Two taper roller bearings sit back to back in a robot's elbow, and one nut clamps both inner rings. This ring lies between them and sets how tight the bearings run.

- Shaft diameter: 40 mm
- Inner rings' facing ends: 40 to 48 mm in diameter
- The outer rings rest on both sides of a circlip 2.5 mm thick
- Rollers and cages begin just outside the inner rings and must not be touched
- Nut force: up to 20 kN
- Bearing widths vary by more than the preload allows, so each elbow must be adjustable at assembly, and must then hold its setting for years
- 100 a year

Setting preload with the nut alone would leave the adjustment hanging on a thread. A solid ring between the inner rings lets the nut be fully tight, and the ring's width decides the preload. A thinner ring brings the inner rings together and tightens the bearings.

The nominal width in place is 2.5 mm, equal to the circlip between the outer rings. The fitter measures the pair and has the ring faced to suit. But facing only takes metal off, and a ring turned 2.5 mm wide would have none to spare. Bearings of this size may be up to 0.2 mm over their overall width, and their inner rings up to 0.12 mm under theirs, so a pair can need a ring 0.64 mm wider than the circlip, or 3.14 mm. At 2.5 mm the tight nut would overload the rollers of such a pair. The ring is therefore turned 3.5 mm wide, 0.36 mm more than the widest need, then faced down to the measured width and chamfered again.

It is 47 mm outside, just within the 48 mm ends, so it cannot reach the cages. The bore is 40.2 mm and slides on the shaft. About 384 mm² of contact carry 20 kN at 52 MPa, so C45 will not settle and needs no hardening, which would make facing harder. The ring is turned from tube, with 0.3 mm chamfers so that no burr holds a face off.

CAD program (CadQuery, mm):

```python
"""Preload ring."""

import cadquery as cq

TAPER_BORE = 40
TAPER_OD = 68
CIRCLIP = {42: (44.5, 1.75), 47: (49.5, 1.75), 68: (71, 2.5)}
ELBOW_SHIM = CIRCLIP[TAPER_OD][1]
PRELOAD_BLANK = ELBOW_SHIM + 1  # width as turned; a pair of bearings may need 0.64 more than the circlip
PRELOAD_OD = 47
PRELOAD_BORE = TAPER_BORE + 0.2
PRELOAD_EDGE = 0.3  # faced at assembly to suit its two bearings, and chamfered again

result = (
    cq.Workplane("XY")
    .circle(PRELOAD_OD / 2)
    .circle(PRELOAD_BORE / 2)
    .extrude(PRELOAD_BLANK / 2, both=True)
    .faces("<Z or >Z")
    .edges()
    .chamfer(PRELOAD_EDGE)
)
```
